The outer wing slides on sideways, and one M6 screw keeps it from sliding off again. I need the piece in the centre wing that this screw works in.

Use the axis of the wing's front pin as datum, with y = 0 at the joint and negative inboard. The pin is a 14 mm tube that comes in along y and has a 6.2 mm cross hole at y -29. The screw enters from above through the skin. A bond-on M6 nut plate goes underneath, since nobody can reach in there. The end rib's inner face is at y -7.4. The skins are about 44 mm above and below the axis.

The wing weighs 6.5 kg. Allow 3.8 g straight outward, so 240 N. It's dry inside. 80 a year.

240 N is little, but the screw must be held square to the pin and clamped without crushing anything. A sawn block of ash does both, weighs little and glues straight to the plywood rib.

It is 40 mm wide, 32.5 mm deep and 52 mm high. A 14.25 mm bore along y guides the pin with 0.25 mm of play, and a 6.6 mm hole crosses it at y -29.

The grain runs upright, along the screw, so head and nut plate press on end grain, where wood is hardest. Even there the screw must only be tightened lightly. Its 10 mm head bears on 44 mm² round the hole, and ash crushes at about 50 MPa, so at 2.2 kN; the usual 10 N m for M6 would pull about 8 kN. Tighten it to 1 N m beyond the nut plate's own drag: that pulls about 0.8 kN, or 19 MPa under the head. It is enough, as the nut plate is self-locking and the screw holds the pin in shear.

When the wing pulls outward, the screw pushes the block against the end rib, so the glue is pressed, not peeled. There are 18 mm of wood between screw and rib. The block reaches 36 mm above the axis and 16 below, which leaves room for the screw's head and the nut plate inside the skins.

CAD program (CadQuery, mm):

```python
"""Lock block."""

import cadquery as cq

PIN_D = 14
LOCK_Y = -29
LOCK_WIDE, LOCK_SPAN, LOCK_BOTTOM, LOCK_TOP = 40, (-40, -7.5), -16, 36

result = (
    cq.Workplane("XY", origin=(0, LOCK_SPAN[0], LOCK_BOTTOM))
    .box(
        LOCK_WIDE,
        LOCK_SPAN[1] - LOCK_SPAN[0],
        LOCK_TOP - LOCK_BOTTOM,
        centered=(True, False, False),
    )
    .faces(">Y")
    .workplane(origin=(0, 0, 0))
    .hole(PIN_D + 0.25)
    .faces(">Z")
    .workplane(origin=(0, LOCK_Y, 0))
    .hole(6.6)
)
```
